A small three-phase pump motor needs the sheet for its stator stack.

- Makes up a stack 24 mm high; 30,000 stacks a year.
- Slides over a plastic tube, 16.9 mm across at its thickest, and into a housing bore of 33.8 mm at its narrowest.
- Inside the tube turns a four-pole magnet of 11.2 mm diameter, at up to 2,000 rpm.
- Carries six coils, one to a tooth, each of 90 turns of 0.28 mm wire. A needle winds them in place and needs a 2 mm lane.
- A 0.8 mm plastic liner goes between wire and steel.
- The finished stack is buried in epoxy.

The field alternates at 2 x 2,000 / 60 = 67 Hz, so solid iron would heat. I use 0.5 mm electrical steel M400-50A, 48 sheets to a stack. That is 1.44 million sheets a year, which pays for a progressive die.

The bore is 17.0 mm and the outside 33.6 mm, to slide over the tube and into the housing. Six slots leave parallel teeth 2.4 mm wide. In this layout the yoke carries about 0.58 of a tooth's flux, so it needs 1.4 mm; it has nearly 1.6.

Each slot opens to the bore by 2 mm, the needle's lane. Behind the tooth shoes it has about 58 mm² for two coil sides with 11 mm² of copper, which leaves room for liner, lane and loose winding. The shoes spread toward the magnet and keep the wire from slipping inward.

The model, in FreeCAD:

```python
"""Lamination."""

import FreeCAD as App
import Part
from FreeCAD import Vector

SLOTS = 6
SHEET = 0.5
STATOR_R = 16.8
STATOR_BORE = 8.5
HALF_SLOT = [(8, 1), (9.5, 1), (9, 3.8), (13.7, 6.5), (15.1, 2)]
SLOT = [(x, -y) for x, y in HALF_SLOT] + HALF_SLOT[::-1]


def stator_sheet(outer=STATOR_R):
    sheet = Part.makeCylinder(outer, SHEET).cut(Part.makeCylinder(STATOR_BORE, SHEET))
    # Turn the seam of the bore into the first slot, so that no tooth tip is split
    sheet = sheet.rotated(Vector(0, 0, 0), Vector(0, 0, 1), 180 / SLOTS)
    outline = Part.makePolygon([Vector(x, y, 0) for x, y in SLOT + SLOT[:1]])
    slot = Part.Face(outline).extrude(Vector(0, 0, SHEET))
    for i in range(SLOTS):
        angle = (i + 0.5) * 360 / SLOTS
        sheet = sheet.cut(slot.rotated(Vector(0, 0, 0), Vector(0, 0, 1), angle))
    return sheet


result = stator_sheet()
Part.show(result)
```
